The screw that holds a vehicle's drive wheel sits in a recess in the aluminium hub. A cover has to keep dirt off it and still come away for a wheel change.

- Recess: 42 mm in diameter, 6 mm deep, open at the hub's flat outer face.
- In it lie a 36 mm washer and a screw head 14 mm in diameter, which stands 2.4 mm out past the hub's face.
- The tyre's side is 7 mm outside the hub's face, and the cover must stay inside it.
- It must hold by itself on a turning wheel, with no screws, and come off with a simple lever.
- Quantity: 240 a year, for dry floors.

With no screws allowed, the cover holds by a light press fit. Its spigot is 42.08 mm in a 42 mm recess and 5 mm long, so it stops 1 mm short of the bottom and the rim seats first.

The inside is hollowed to 38 mm, which clears the washer and leaves a wall of 2 mm. The hollow ends 3 mm above the hub's face, 0.6 mm over the screw head, under a 2 mm roof. The whole cap stands out 5 mm, 2 mm inside the tyre's side.

The rim is 50 mm across, but its first 1.5 mm is only 45 mm. That leaves a groove against the hub where a lever can enter. I turn the cap from 6061 bar: it is round throughout, and it expands with the hub, so the fit does not change with warmth.

CAD program (FreeCAD, mm):

```python
"""Hub cap. A lever gets into the rebate under its rim."""

import FreeCAD as App
import Part
from FreeCAD import Vector

CAP_D = 50
CAP_H = 5
CAP_SEAT, CAP_BORE, CAP_FIT, CAP_SPIGOT, CAP_ROOF, CAP_REBATE = 42, 38, 0.08, 5, 2, (45, 1.5)
LEAD_IN = 0.5
CHAMFER = 1


def holes(shape, plane, points, d, depth):
    """Round holes from a plane, along its normal."""
    normal = plane.Rotation.multVec(Vector(0, 0, 1))
    for x, y in points:
        start = plane.multVec(Vector(x, y, 0))
        shape = shape.cut(Part.makeCylinder(d / 2, depth, start, normal))
    return shape


cap = Part.makeCylinder(CAP_REBATE[0] / 2, CAP_H)
rim = Part.makeCylinder(CAP_D / 2, CAP_H - CAP_REBATE[1], Vector(0, 0, CAP_REBATE[1]))
spigot = Part.makeCylinder((CAP_SEAT + CAP_FIT) / 2, CAP_SPIGOT, Vector(0, 0, -CAP_SPIGOT))
cap = cap.multiFuse([rim, spigot]).removeSplitter()
cap = cap.makeChamfer(CHAMFER, [e for e in cap.Edges if abs(e.CenterOfMass.z - CAP_H) < 1e-4])
cap = cap.makeChamfer(LEAD_IN, [e for e in cap.Edges if abs(e.CenterOfMass.z + CAP_SPIGOT) < 1e-4])
bottom = App.Placement(Vector(0, 0, -CAP_SPIGOT), App.Rotation())
cap = holes(cap, bottom, [(0, 0)], CAP_BORE, CAP_SPIGOT + CAP_H - CAP_ROOF)

result = cap
Part.show(result)
```
